- **Job:** the gripping surface on the palm side of a robot finger's middle link.
- **Datum:** the link's near joint axis, x towards the tip. The far joint axis is at x = 27.
- **Seat:** a flat face 6 mm under the axes, on a nylon floor 1.2 mm thick. The link is hollow above it, with 1.4 mm free on the +y side. A cord runs in a slot through the floor, between y = −0.6 and −3.5.
- **Neighbouring links:** they fold in to planes through the joint axes. These lean 51° from upright at the near end and 41° at the far end.
- **Outline:** continues the link, 16 to 17.5 mm wide, down to about 9 mm under the axes.
- **Load:** up to 40 N pressing, and 20 N dragging in any direction.
- **Service:** replaced by hand when worn, without opening the finger.
- **Quantity:** 80 a year.

A surface that grips glass and can be changed by hand points to soft rubber with its fastening moulded on. The pad is silicone, pressed in a two-part mould, which is simple enough to pay at 80 a year.

Its ends slope at 51° and 41°, each 0.3 mm back along x from the folding plane, which is a gap of about 0.2 mm square to it, so the closed finger does not pinch it. That leaves 13.8 mm of length at the seat and about 7.5 mm at the outer face. It is about 3 mm thick.

Two oblong studs, 4.5 by 2.6 mm, pass the 1.2 mm floor and hold behind it with barbs 0.8 mm wide. The barbs taper at 45°, so they push in. The studs stand 1.8 mm to the +y side, clear of the cord's slot.

Studs alone would let the pad shear sideways. Two lengthwise grooves 1 mm deep therefore take the sideways drag, on ribs that the link's seat must carry to match. Along the finger the grooves bear only on the ribs' ends, so the studs take most of the drag: 20 N over their 20 mm² is 1 MPa of shear. Silicone with a tensile strength of 6 MPa or more does not tear at that, but a soft one has a shear modulus of only about 0.5 MPa, so the studs lean right over and the pad slides by more than the 0.3 mm at its ends. As drawn, the pad therefore misses the 20 N along the finger. It needs a third groove, across the pad midway between the studs, 1.2 mm wide and 1.5 mm deep, and a rib on the seat to match, broken where the cord's slot crosses it. About 8 mm of that rib is left between the two long ones. With their ends, 14 mm² then bear the drag along the finger, against 17 mm² sideways, and the studs help in both directions.

The model, in CadQuery:

```python
"""Middle pad."""

import math
import cadquery as cq

MIDDLE_BEND, END_BEND = 100, 80
OVERRUN = 2  # every joint meets a flat stop this many degrees past each end of its range
LENGTH, SEAT = 27, 6
ROWS = ((-9, 17.5, 9, 8), (4, 17.5, 9, 8), (14, 16.5, 9, 7.5), (23, 16, 8.5, 7), (35, 16, 8.5, 7))
FULLNESS = 4  # of a link's section, between an ellipse (2) and a square
FLOOR = 1.2  # under a link's cord room
STUD = (4.5, 2.6)  # a link pad's two oblong studs
STUD_ASIDE, BARB, BARB_HEIGHT = 1.8, 0.8, 1
PAD_RIB, PAD_RIB_ASIDE = (1.2, 1), 5.4  # two ribs on the seat key the pad against a sideways drag
FAR = 60  # past any link's outline


def tan(angle):
    return math.tan(math.radians(angle))


def section(x, half, z0, z1, slope):
    """The outline across x: half wide to each side at height 0, z0 to z1 high. Both halves lean in from there by slope."""
    edges = []
    for high in (z1, z0):
        lean = min(slope * abs(high), 0.6 * half)
        turns = [k * math.pi / 400 for k in range(401)]
        rise = [abs(math.sin(t)) ** (2 / FULLNESS) if 0 < k < 400 else 0 for k, t in enumerate(turns)]
        fine = [((half - lean * r) * math.copysign(abs(math.cos(t)) ** (2 / FULLNESS), math.cos(t)), high * r) for t, r in zip(turns, rise)]
        run = [0]
        for a, b in zip(fine, fine[1:]):
            run.append(run[-1] + math.dist(a, b))
        between = []
        for k in range(1, 12):
            s = run[-1] * k / 12
            i = max(j for j, r in enumerate(run) if r <= s)
            between.append([a + (b - a) * (s - run[i]) / (run[i + 1] - run[i]) for a, b in zip(fine[i], fine[i + 1])])
        ways = [cq.Vector(0, -lean, way * high).normalized() * (run[-1] / 12) for way in (1, -1)]
        points = [cq.Vector(x, *p) for p in (fine[0], *between, fine[-1])]
        edges.append(cq.Edge.makeSpline(points, tangents=ways, parameters=list(range(13)), scale=False))
    return cq.Wire.assembleEdges(edges)


def even(rows, count):
    """Rows at even steps, on curves that pass through the given ones and never overshoot them."""
    steps = [math.hypot(b[0] - a[0], max(abs(v - u) for u, v in zip(a[1:], b[1:]))) for a, b in zip(rows, rows[1:])]
    rates = [[(v - u) / h for u, v in zip(a, b)] for a, b, h in zip(rows, rows[1:], steps)]
    slopes = [rates[0], *([2 * p * q / (p + q) if p * q > 0 else 0 for p, q in zip(a, b)] for a, b in zip(rates, rates[1:])), rates[-1]]
    out = []
    for i in range(count):
        s, k = i * sum(steps) / (count - 1), 0
        while k < len(steps) - 1 and s > steps[k]:
            s, k = s - steps[k], k + 1
        t, h = s / steps[k], steps[k]
        out.append([(1 + 2 * t) * (1 - t) ** 2 * a + t * (1 - t) ** 2 * h * p + t * t * (3 - 2 * t) * b + t * t * (t - 1) * h * q for a, b, p, q in zip(rows[k], rows[k + 1], slopes[k], slopes[k + 1])])
    return out


def stop(bend):
    """The slope of the two faces that meet when a joint is bent past its range."""
    return (bend + OVERRUN) / 2


def link_skin(draft=1.5):
    """A smooth solid along x through the link's rows."""
    rows = even([(x, width / 2, -palm, back) for x, width, palm, back in ROWS], 12)
    return cq.Workplane(obj=cq.Solid.makeLoft([section(*row, tan(draft)) for row in rows]))


deep = max(row[2] for row in ROWS) + 1
near, far = tan(stop(MIDDLE_BEND)), tan(stop(END_BEND))
first, last = SEAT * near, LENGTH - SEAT * far
middle = (first + last) / 2

outline = (
    cq.Workplane("XZ")
    .polyline([
        (first + 0.3, -SEAT),
        (deep * near + 0.3, -deep),
        (LENGTH - deep * far - 0.3, -deep),
        (last - 0.3, -SEAT),
    ])
    .close()
    .extrude(FAR, both=True)
)

width, height = PAD_RIB
pad_ribs = (
    cq.Workplane("XY", origin=(middle, 0, -SEAT))
    .pushPoints([(0, -PAD_RIB_ASIDE), (0, PAD_RIB_ASIDE)])
    .slot2D(last - first - 6, width)
    .extrude(-height)
)

studs = (
    cq.Workplane("XY", origin=(middle, STUD_ASIDE, -SEAT))
    .rarray((last - first) / 2, 1, 2, 1)
    .slot2D(*STUD)
    .extrude(FLOOR)
)
barbs = (
    cq.Workplane("XY", origin=(middle, STUD_ASIDE, FLOOR - SEAT))
    .rarray((last - first) / 2, 1, 2, 1)
    .slot2D(STUD[0] + 2 * BARB, STUD[1] + 2 * BARB)
    .extrude(BARB_HEIGHT, taper=45)
)

result = link_skin().intersect(outline).cut(pad_ribs).union(studs).union(barbs)
```
